- The part joins a two-blade folding propeller to its motor on a cargo drone.
- It sits on the motor's flat boss, 30 mm across. A 13.95 mm shaft head stands 3 mm proud in the middle, and four M3 threads lie on a 20 mm circle, at 45° to the line of the blades.
- Each blade turns on an upright 8 mm pin, 36 mm from the shaft's axis. The pin's lower end belongs in this part, its upper end in a bar above.
- Two M4 screws, 21.5 mm from the axis on the same line, draw that bar down towards this part.
- Loads at 5,100 rpm: 3.2 kN outward from each blade, shared with the upper bar; 200 N of lift; 6.6 N m of torque.
- The pins must not be able to drop out.
- 600 a year, used outdoors.

The two blades pull against each other, so the part is a straight tension bar with a round seat in its middle. It is 21 mm wide, 6 mm thick and 93 mm long. The weakest section, through a pin's seat, has about 85 mm². Even if the upper bar took nothing, 3.2 kN would make 38 MPa there, far below what 7075-T6 bears.

The pin seats are blind: 8.1 mm wide and 5 mm deep, over a 1 mm floor. With the bar above, they shut the pins in without clips.

A 14 mm bore centres the hub on the shaft head. It is milled in the same set-up as both pin seats, because an offset between them would unbalance the propeller. The bar's screws thread directly into the hub, so no nuts lie underneath. Radii of 5.5 mm ease the step from bar to seat. The hub is tumbled and anodised.

The model, in FreeCAD:

```python
"""Propeller hub."""

import math
import FreeCAD as App
import Part
from FreeCAD import Vector

LEAD_IN = 0.5
PLATE_HOLE = 3.2
CLAMP_FILLET = 5.5
PROP_PCD = 20
BOSS_D = 30
SHAFT_HEAD = (14, 6)
BLADE_PIVOT, DOWEL, BAR_W, PROP_SCREW = 36, (8, 24), 21, 21.5
PROP_HUB_T = 6
DOWEL_SEAT = DOWEL[0] + 0.1
HUB_SINK = 5
Z = Vector(0, 0, 1)


def on_circle(d, count, start=0):
    angles = [math.radians(start + k * 360 / count) for k in range(count)]
    return [Vector(d / 2 * math.cos(a), d / 2 * math.sin(a), 0) for a in angles]


def drill(piece, at, way, d, depth):
    """A plain hole in the piece."""
    return piece.cut(Part.makeCylinder(d / 2, depth, at, way))


def seat(piece, at, way, d, depth):
    """A bore with a lead-in."""
    piece = drill(piece, at, way, d, depth)
    return piece.cut(Part.makeCone(d / 2 + LEAD_IN, d / 2, LEAD_IN, at, way))


PROP_HOLES = on_circle(PROP_PCD, 4, 45)

# the bar with round ends, and the boss where it stands out at the sides
x = BAR_W / 2
y = math.sqrt((BOSS_D / 2) ** 2 - x ** 2)
outline = Part.Wire([
    Part.Arc(Vector(x, -y, 0), Vector(BOSS_D / 2, 0, 0), Vector(x, y, 0)).toShape(),
    Part.LineSegment(Vector(x, y, 0), Vector(x, BLADE_PIVOT, 0)).toShape(),
    Part.Arc(Vector(x, BLADE_PIVOT, 0), Vector(0, BLADE_PIVOT + x, 0), Vector(-x, BLADE_PIVOT, 0)).toShape(),
    Part.LineSegment(Vector(-x, BLADE_PIVOT, 0), Vector(-x, y, 0)).toShape(),
    Part.Arc(Vector(-x, y, 0), Vector(-BOSS_D / 2, 0, 0), Vector(-x, -y, 0)).toShape(),
    Part.LineSegment(Vector(-x, -y, 0), Vector(-x, -BLADE_PIVOT, 0)).toShape(),
    Part.Arc(Vector(-x, -BLADE_PIVOT, 0), Vector(0, -BLADE_PIVOT - x, 0), Vector(x, -BLADE_PIVOT, 0)).toShape(),
    Part.LineSegment(Vector(x, -BLADE_PIVOT, 0), Vector(x, -y, 0)).toShape(),
])
hub = Part.Face(outline).extrude(Z * PROP_HUB_T)

# the upright edges where the bar meets the boss
corners = [e for e in hub.Edges
           if abs(e.CenterOfMass.y) < BOSS_D / 2 and abs(abs(e.CenterOfMass.x) - BAR_W / 2) < 0.01]
hub = hub.makeFillet(CLAMP_FILLET, corners)

hub = drill(hub, Vector(0, 0, 0), Z, SHAFT_HEAD[0], PROP_HUB_T)
for p in PROP_HOLES:
    hub = drill(hub, p, Z, PLATE_HOLE, PROP_HUB_T)
for side in (-1, 1):
    hub = seat(hub, Vector(0, side * BLADE_PIVOT, PROP_HUB_T), -Z, DOWEL_SEAT, HUB_SINK)
    hub = drill(hub, Vector(0, side * PROP_SCREW, 0), Z, 4, PROP_HUB_T)

result = hub
Part.show(result)
```
